Please design the piece that keeps a pinion on the shaft of a robot's base motor. The shaft points down. It is 22 mm in diameter, has an M6 thread in its end, and stops 1 mm inside the pinion's end face. The pinion's bore is also 22 mm, with a keyway that reaches 13.7 mm from the axis. Its teeth begin at 34 mm radius. The other end of the pinion rests on the shaft's shoulder.

The pinion has straight teeth, so it gives no steady thrust; the piece must only hold it against the shoulder through reversals and vibration. It runs in grease. An M6 socket screw with a 10 mm head, 6 mm high, goes through it. The housing's floor is 22 mm below the pinion's end. One per robot, 300 a year.

A plain disc does this. The screw head is only 10 mm across and would sit on the shaft, inside the 22 mm bore, without touching the pinion. The disc has to bridge that bore.

I make it 32 mm in diameter. That is 16 mm of radius, so it covers the keyway at 13.7 and stays well inside the teeth. It is 4 mm thick. With the screw head that takes 10 of the 22 mm below the pinion. Because the shaft stops 1 mm short, the disc presses on the pinion and not on the shaft.

The hole is 6.6 mm, clear for M6. All edges are broken, as a burr would end up in the gear grease. It is turned from a sawn slug of C45 and blackened.

The model, in CadQuery:

```python
"""Pinion washer."""

import cadquery as cq

EDGE = 0.5
CLEARANCE = {3: 3.4, 4: 4.5, 5: 5.5, 6: 6.6, 8: 9, 10: 11, 12: 13.5, 20: 22}
WASHER_D = 32
WASHER_T = 4

result = (
    cq.Workplane("XY")
    .circle(WASHER_D / 2)
    .extrude(WASHER_T)
    .faces("<Z or >Z")
    .edges()
    .chamfer(EDGE)
    .faces(">Z")
    .workplane()
    .hole(CLEARANCE[6])
    .faces("<Z or >Z")
    .edges(cq.selectors.RadiusNthSelector(0))
    .chamfer(0.3)
)
```
